Cables leave a robot's cast column through a window 54 mm wide and 50 mm high on each side, and each window has to be closed by something that holds an M32 × 1.5 cable or conduit gland in its middle. The casting has a machined face of about 88 × 73 mm round the window, with four M5 threads at 68 × 52 mm centred on it. Fitters work through the open window to draw in and tie the wires, so the closure comes off for service; it sees dust, coolant splash and the tug of a moving conduit. With two in every arm, 800 are used a year.

A flat plate closes the window and gives the gland its thread, so the casting itself needs no large tapped hole and stays open for the wiring work. It is cut by laser from S235 sheet, tapped, tumbled and powder-coated, with the thread plugged to keep the powder out.

At 84 × 68 mm it overlaps the window by 15 mm at the sides and 9 mm above and below, and stays within the machined face. The four 5.5 mm holes sit 8 mm from the edges. The corners are rounded to 5 mm.

Two flat faces alone would let coolant creep between them to the wires. The plate is therefore set on an unbroken 2 mm bead of liquid gasket, laid round the window inside the four screws. On one side of the column the two upper screw holes run through to the wires, so the screws are set with threadlocker, which seals their threads too. Both are cleaned off and renewed each time the plate comes off.

The thickness comes from the gland: 4 mm gives 4 / 1.5 = 2.7 turns of thread in steel, where 2 mm sheet would give little more than one. The opening is in the exact centre and the outline is symmetrical, so the same plate fits both sides of the column.

The part in build123d (millimetres):

```python
"""Gland plate, set on a bead of liquid gasket round the window."""

from build123d import *

UP = Rot(0, 0, 0)
CLEAR = {3: 3.4, 4: 4.5, 5: 5.5, 6: 6.6, 8: 9, 10: 11}
PLATE_T = 4
GLAND_PLATE = (84, 68)
GLAND_THREAD = 32


def grid(place, size):
    return [place * Pos(i * size[0] / 2, j * size[1] / 2) for i, j in ((-1, -1), (1, -1), (1, 1), (-1, 1))]


def panel_screws(place, size):
    return grid(place, (size[0] - 16, size[1] - 16))


def panel_flat(size, screw, r=5):
    with BuildSketch() as flat:
        RectangleRounded(*size, r)
        with Locations(*panel_screws(UP, size)):
            Circle(CLEAR[screw] / 2, mode=Mode.SUBTRACT)
    return flat.sketch


with BuildPart() as part:
    extrude(panel_flat(GLAND_PLATE, 5), PLATE_T)
    Hole(GLAND_THREAD / 2)

result = part.part
```
